Between a robot's wrist body and its last reducer sits a piece that joins both to the servo of the last axis. Origin on that axis, z = 0 at the wrist body's face, tool toward −z.

- Wrist body: 100 mm wide in x, 112 in y; M6 threads at (±41, ±46), 5 mm dowel holes at (20, 47) and (−20, −47).
- Servo, flange at z = 0: 50 mm spigot 3 mm high, four 5.5 mm holes on a 70 mm circle at 45°.
- Reducer, flange at z = −15: 60 mm spigot 4 mm high, eight M4 screws on an 80 mm circle, the first at 22.5°. Its flange is 90 mm across.
- A 22 mm hub passes through; a 22 × 35 × 6 seal must keep the reducer's grease from the servo.
- A zeroing bar fits on the side x = −50: M5 at y = 0, 4 mm dowels at y = ±9, all at z = −7.5.
- Peak moment 127 N m about x.
- 300 a year.

Servo and reducer must share one axis and stay 15 mm apart, or the hub between them runs out of true. So I put both pilots in one block, 100 × 112 × 15 mm, milled from 6061-T6 plate. It follows the wrist body's foot and is light at the arm's end.

The top has the 50 mm seat, 3.2 mm deep. The underside has the 60 mm seat, 4.2 mm deep, and the seal's 35 mm seat inside it. A web of 1.8 mm remains above the seal as its shoulder.

The threads for servo and reducer come from opposite faces and overlap in depth. They stay apart because the two hole patterns are 22.5° out of step.

Four M6 screws go up from below, their heads sunk 7 mm. The peak moment adds 127 / 0.092 / 2 = 690 N to each, little for an M6. Two dowels fix its place on the body. The zeroing bar's thread and dowel holes lie in the middle of one edge.

CAD program (build123d, mm):

```python
"""Wrist plate. The wrist body's face, z = 0 in the brief, is at z = -90 here; x, y and the way up are the same."""

import math
from typing import NamedTuple
from build123d import *

PITCH = {3: 0.5, 4: 0.7, 5: 0.8, 6: 1, 8: 1.25, 10: 1.5, 12: 1.75, 16: 2, 33: 2}
CLEAR = {3: 3.4, 4: 4.5, 5: 5.5, 6: 6.6, 8: 9, 10: 11, 12: 13.5, 16: 17.5}
SINK = {3: 6.5, 4: 8, 5: 10, 6: 11, 8: 15, 10: 18, 12: 20, 16: 26}
LEAD = 0.5  # lead-in chamfer of seats and spigots
CUT = Mode.SUBTRACT
MIDDLE = (0, 0)


class Seat(NamedTuple):
    """A round recess or bore along an axis, cut from top to floor. inner: what is open already; fit: a pilot or bearing seat."""
    axis: str
    centre: tuple
    d: float
    top: float
    floor: float
    inner: float = 0
    fit: bool = False


class Pocket(NamedTuple):
    """A recess or window with round corners; with r = 0 it is a face, open all round."""
    axis: str
    centre: tuple
    size: tuple
    top: float
    floor: float
    r: float = 0


class Holes(NamedTuple):
    """Like holes from top to floor. kind: drilled, flat (a counterbore), reamed, reamed blind, tapped (blind) or tapped through."""
    axis: str
    centres: list
    d: float
    top: float
    floor: float
    kind: str = "drilled"


def spot(axis, centre, level):
    """The point at a level along an axis; centre holds the other two coordinates."""
    point = list(centre)
    point.insert("XYZ".index(axis), level)
    return tuple(point)


def way(axis, sign):
    return spot(axis, MIDDLE, 1 if sign > 0 else -1)


def plane(axis, level):
    return {"X": Plane.YZ.offset(level), "Y": Plane.XZ.offset(-level), "Z": Plane.XY.offset(level)}[axis]


def on(axis, centre, level, sign=1, turn=0):
    """The place of a round part whose own z runs along an axis."""
    return Location(Plane(spot(axis, centre, level), plane(axis, 0).x_dir, way(axis, sign))) * Rot(0, 0, turn)


def polar(radius, angle, centre=MIDDLE):
    return centre[0] + radius * math.cos(math.radians(angle)), centre[1] + radius * math.sin(math.radians(angle))


def circle_of(count, d, centre=MIDDLE, start=None):
    """A bolt circle; unless told otherwise its holes straddle the centre lines."""
    return [polar(d / 2, (180 / count if start is None else start) + 360 * k / count, centre) for k in range(count)]


def corners_of(width, height, centre=MIDDLE):
    return [(centre[0] + u * width / 2, centre[1] + v * height / 2) for u, v in ((1, 1), (-1, 1), (-1, -1), (1, -1))]


def swung(circles, angle, centre=MIDDLE):
    """Circles (u, v, radius) turned about the origin, which then moves to a centre."""
    return [(*polar(v, angle + 90, polar(u, angle, centre)), r) for u, v, r in circles]


def disc(axis, centres, d, a, b, mode=Mode.ADD):
    """Extrudes circles from level a to level b."""
    with BuildSketch(plane(axis, a)) as sketch:
        with Locations(*(centres if isinstance(centres, list) else [centres])):
            Circle(d / 2)
    extrude(sketch.sketch, amount=abs(b - a), dir=way(axis, b - a), mode=mode)


def slab(axis, centres, size, a, b, r=0, mode=Mode.ADD):
    """Extrudes rectangles with corner radius r from level a to level b."""
    with BuildSketch(plane(axis, a)) as sketch:
        with Locations(*(centres if isinstance(centres, list) else [centres])):
            RectangleRounded(*size, r) if r else Rectangle(*size)
    extrude(sketch.sketch, amount=abs(b - a), dir=way(axis, b - a), mode=mode)


def spin(profile, axis="Z", centre=MIDDLE, mode=Mode.ADD):
    """Revolves a profile of corners (diameter, level) or (diameter, level, fillet radius)."""
    with BuildSketch(Plane(on(axis, centre, 0) * Location(Plane.XZ))) as sketch:
        Polygon(*[(p[0] / 2, p[1]) for p in profile], align=None)
        for d, level, r in (p for p in profile if len(p) == 3):
            fillet(sketch.vertices().sort_by_distance((d / 2, level, 0))[0], r)
    revolve(sketch.sketch, Axis(spot(axis, centre, 0), way(axis, 1)), mode=mode)


def drill_depth(holes):
    """A blind tapped hole is drilled two pitches past its thread."""
    return abs(holes.top - holes.floor) + (2 * PITCH[holes.d] if holes.kind == "tapped" else 0)


def machine(*cuts):
    """Takes seats, pockets and holes out of the part that is being built."""
    for cut in cuts:
        out = 1 if cut.top > cut.floor else -1
        if isinstance(cut, Pocket):
            slab(cut.axis, cut.centre, cut.size, cut.top, cut.floor, cut.r, CUT)
        elif isinstance(cut, Holes):
            disc(cut.axis, cut.centres, cut.d, cut.top, cut.floor, CUT)
            if cut.kind == "tapped":
                disc(cut.axis, cut.centres, round(cut.d - PITCH[cut.d], 1), cut.floor, cut.top - out * drill_depth(cut), CUT)
            if cut.kind == "reamed blind":
                disc(cut.axis, cut.centres, cut.d - 0.2, cut.floor, cut.floor - 2 * out, CUT)
        elif cut.fit:
            spin([(0, cut.floor), (cut.d, cut.floor), (cut.d, cut.top - out * LEAD), (cut.d + 2 * LEAD, cut.top), (0, cut.top)], cut.axis, cut.centre, CUT)
        else:
            disc(cut.axis, cut.centre, cut.d, cut.top, cut.floor, CUT)


def sunk(axis, centres, size, top, seat, floor):
    """Counterbored clearance holes for cap screws."""
    return Holes(axis, centres, CLEAR[size], top, floor), Holes(axis, centres, SINK[size], top, seat, "flat")


GAUGE = 8


class Servo(NamedTuple):
    name: str
    square: int
    corners: int
    circle: int
    screw: int
    flange: int
    spigot: tuple
    shaft: tuple
    key: int
    end_screw: int
    stator: int
    brake: int
    cap: tuple
    sockets: tuple
    socket_height: int
    grams: tuple


SMALL = Servo("AC servo motor 60 frame, 220 V 400 W 1.27 Nm, with 24 V brake and absolute encoder", 60, 80, 70, 5, 7, (50, 3), (14, 30), 5, 5, 88, 104, (56, 124), (80, 112), 2, (850, 350, 300, 100))


def servo_circle(servo, centre=MIDDLE):
    return circle_of(4, servo.circle, centre)


class Reducer(NamedTuple):
    name: str
    ratio: float
    output: list  # steps (diameter, from, to); the case runs round them on its own bearings
    hollow: list
    case: list
    case_screws: tuple  # centres, size
    output_screws: tuple  # count, circle, size, depth
    grams: tuple
    grease_way: tuple = ()  # through the output, whose face goes on with liquid gasket


J6_GEAR = Reducer("strain wave reducer size 20, 50:1", -50, [(70, 0, 12), (54, 12, 30), (58, 30, 42)], [(46, 14, 42)],
                  [(90, 3, 45), (60, 45, 49)], (circle_of(8, 80), 4), (8, 60, 5, 10), (520, 380, 110))


def pilot_of(reducer):
    return min(reducer.case)[0]


def case_circle(reducer, centre=MIDDLE):
    return [(centre[0] + u, centre[1] + v) for u, v in reducer.case_screws[0]]


ZERO_BAR = (73, 30, 8)
ZERO_REACH = 58.5
ZERO_DOWEL = (4, 16)
ZERO_BAR_CUTS = [Holes("Z", [MIDDLE], CLEAR[5], ZERO_BAR[2], 0), Holes("Z", circle_of(2, 18), ZERO_DOWEL[0], ZERO_BAR[2], 0, "reamed"),
                 Holes("Z", [(ZERO_REACH, 0)], GAUGE, ZERO_BAR[2], 0, "reamed")]


def zero_bar_seat(centre, face, turn):
    """The holes for a zero bar in a face that looks along -x."""
    dowels = [c[:2] for c in swung([(*c, 0) for c in ZERO_BAR_CUTS[1].centres], turn, centre)]
    return Holes("X", [centre], 5, face, face + 9, "tapped"), Holes("X", dowels, ZERO_DOWEL[0], face, face + 9, "reamed blind")


BODY_HALF = 50
BODY_FOOT = -90
BODY_DEPTH = 112
PLATE_UNDER = -105
J6_SEAL, J6_SEAL_FLOOR = (22, 35, 6), -95
WRIST_PLATE_SCREWS = corners_of(82, 92)
WRIST_DOWELS = [(20, 47), (-20, -47)]
J6_ZERO_BAR = (0, (PLATE_UNDER + BODY_FOOT) / 2)
WRIST_PLATE_CUTS = [
    Seat("Z", MIDDLE, 30, PLATE_UNDER, BODY_FOOT + 0.5),
    Seat("Z", MIDDLE, pilot_of(J6_GEAR), PLATE_UNDER, PLATE_UNDER + 4.2, 28, True),
    Seat("Z", MIDDLE, J6_SEAL[1], PLATE_UNDER + 4.2, J6_SEAL_FLOOR, 28, True),
    Holes("Z", case_circle(J6_GEAR), 4, PLATE_UNDER, PLATE_UNDER + 10, "tapped"),
    *sunk("Z", WRIST_PLATE_SCREWS, 6, PLATE_UNDER, PLATE_UNDER + 7, BODY_FOOT),
    Holes("Z", WRIST_DOWELS, 5, PLATE_UNDER, BODY_FOOT, "reamed"),
    Seat("Z", MIDDLE, SMALL.spigot[0], BODY_FOOT, BODY_FOOT - 3.2, 28, True),
    Holes("Z", servo_circle(SMALL), SMALL.screw, BODY_FOOT, BODY_FOOT - 10.5, "tapped"),
    *zero_bar_seat(J6_ZERO_BAR, -BODY_HALF, 90),
]

with BuildPart() as part:
    slab("Z", MIDDLE, (2 * BODY_HALF, BODY_DEPTH), PLATE_UNDER, BODY_FOOT, 4)
    machine(*WRIST_PLATE_CUTS)

result = part.part
```
